Job: the single rear foot of a 70 g toy quadcopter, on its centre plane. Positions are x aft of the nose rotor's axis and z above the floor.

Two pockets, 5.2 mm wide, open downward in the belly. The front one is 3.6 mm long, centred at x 68, with its roof at z 41.4. A 1.7 × 5 mm screw comes down through that roof, its head seated at z 42.3. The rear pocket runs from x 82.4 to 84.6. Its roof passes through x 83.8, z 42.6 and rises 0.6 mm per mm aft. Behind it is a ledge with its top at z 41.6, free above. The belly's skin lies at about z 37 to 40.

The foot must touch the floor between x 100 and 120. It carries 0.2 N at rest and should cushion tail-first landings. No tool can reach the rear pocket. We build 100,000 aircraft a year, with one each.

To cushion a landing the foot has to give and return, which suits thin straps of moulded nylon, PA6. Two straps, 5 mm wide, form a V and meet in a 1.5 mm thick curved heel that touches the floor near x 110, so a landing loads them mostly along their length.

The rear strap is straight and 0.9 mm thick. With pinned ends it bows at about π² × 1,200 × 0.304 / 43.9² = 1.9 N along its length. The floor pushes 43 mm aft of the front strap's upper end, and the rear strap's line passes only 16 mm from that end, so the 0.2 N at rest puts about 0.2 × 43 / 16 = 0.5 N into the rear strap. It stays straight at rest, and bows when the floor pushes with about 1.9 × 16 / 43 = 0.7 N. The front strap is 1.2 mm thick and curved.

Each strap ends in a tab. The front tab is 3.4 mm long, enough to hold the screw. The rear one has a hook that snaps aft over the ledge by about 0.5 mm, and its top is square to the strap, so the load does not slide it off.

The mould parts on the centre plane, and a side pin forms the screw hole.

CAD program (build123d, mm):

```python
"""Tail skid. Two thin straps meet at the heel, so that a landing loads them along their length."""

from bisect import bisect
from math import radians, tan
from build123d import *

DRAFT, ROUND_DRAFT = tan(radians(0.6)), tan(radians(1))  # 0.6 degrees on the screw hole; 1 degree is post's default, not used here
UP, DOWN = 1, -1
SCREW_LENGTH = 6
PILOT = 1.35
PILOT_SPARE = 0.6  # past a screw's tip
STRUT_WIDTH, FRONT_STRUT_THICK, REAR_STRUT_THICK, HEEL_THICK = 5, 1.2, 0.9, 1.5
FRONT_STRUT = [(66.9, 37), (80, 24.2), (106, 3.6)]  # x, z
REAR_STRUT = [(83.8, 40.3), (106.4, 2.7)]
HEEL_END = (111.5, 1)
FRONT_TAB, REAR_TAB = (68, 3.4, 41.4), (REAR_STRUT[0][0], 1.4, 42.6)  # x, length, top: the struts end in tabs that stand in pockets of the belly
TAB_SCREW_Z = FRONT_TAB[2] + 0.9
TAB_SCREW_LENGTH = 5
HOOK_Z = 42.1
HOOK_PROUD = 0.6
HOOK_LAND = 0.3
SEAT_SLOPE = (REAR_STRUT[1][0] - REAR_STRUT[0][0]) / (REAR_STRUT[0][1] - REAR_STRUT[1][1])  # the rear tab's top is square to its strut


def linear(rows, x):
    """The row at x on straight lines through rows that begin with their x."""
    k = min(max(bisect([row[0] for row in rows], x), 1), len(rows) - 1)
    t = (x - rows[k - 1][0]) / (rows[k][0] - rows[k - 1][0])
    return [a + (b - a) * t for a, b in zip(rows[k - 1][1:], rows[k][1:])]


def outline(*runs):
    """The face inside runs of points, closed by straight lines. A list is straight, a tuple of three an arc, a longer tuple a spline."""
    edges = []
    for run, following in zip(runs, runs[1:] + runs[:1]):
        if isinstance(run, list):
            edges += [Edge.make_line(a, b) for a, b in zip(run, run[1:])]
        else:
            edges.append(Edge.make_three_point_arc(*run) if len(run) == 3 else Edge.make_spline([Vector(p) for p in run]))
        if (Vector(run[-1]) - Vector(following[0])).length > 1e-6:
            edges.append(Edge.make_line(run[-1], following[0]))
    face = Face(Wire(edges))
    return face if face.normal_at().Z > 0 else -face


def post(x, y, d, z0, z1, draft=ROUND_DRAFT):
    """A pin or boss, `d` across at z0, that widens toward z1 by its draft."""
    plane, high = Plane((x, y, z0), z_dir=(0, 0, z1 - z0)), abs(z1 - z0)
    return Solid.make_cone(d / 2, d / 2 + draft * high, high, plane) if draft else Solid.make_cylinder(d / 2, high, plane)


def pilot(x, y, mouth, head, length=SCREW_LENGTH):
    """The tapered hole for a screw that has its head at z = head and enters at z = mouth."""
    way = UP if mouth > head else DOWN
    return post(x, y, PILOT - 0.06, head + way * (length + PILOT_SPARE), mouth - way * 0.5, DRAFT)


def tab_pilot():
    return pilot(FRONT_TAB[0], 0, FRONT_TAB[2], TAB_SCREW_Z, TAB_SCREW_LENGTH)


def tab_side(tab, strut):
    """A tab seen from the side. The front one is chamfered; the rear one has a sloping seat, and a hook with a lead-in."""
    x, length, top = tab
    front, back, rise = x - length / 2, x + length / 2, SEAT_SLOPE * length / 2
    feet = [(front, strut[0][1] - 0.2), (back, *linear(strut, back))]
    if tab == FRONT_TAB:
        return outline([*feet, (back, top - 0.3), (back - 0.3, top), (front + 0.3, top), (front, top - 0.3)])
    return outline([*feet, (back, HOOK_Z), (back + HOOK_PROUD, HOOK_Z), (back + HOOK_PROUD, HOOK_Z + HOOK_LAND), (back, top + rise), (front, top - rise)])


with BuildPart() as skid:
    with BuildSketch(Plane.XZ):
        with BuildLine():
            ThreePointArc(*FRONT_STRUT)
        trace(line_width=FRONT_STRUT_THICK)
        with BuildLine():
            strut = Line(*REAR_STRUT)
        trace(line_width=REAR_STRUT_THICK)
        with BuildLine():
            Line(strut @ 0.95, strut @ 1)
            TangentArc(strut @ 1, HEEL_END, tangent=strut % 1)
        trace(line_width=HEEL_THICK)
        # The tabs lie inside the belly
        add([tab_side(FRONT_TAB, FRONT_STRUT), tab_side(REAR_TAB, REAR_STRUT)])
    extrude(amount=STRUT_WIDTH / 2, both=True)
    add(tab_pilot(), mode=Mode.SUBTRACT)

result = skid.part
```
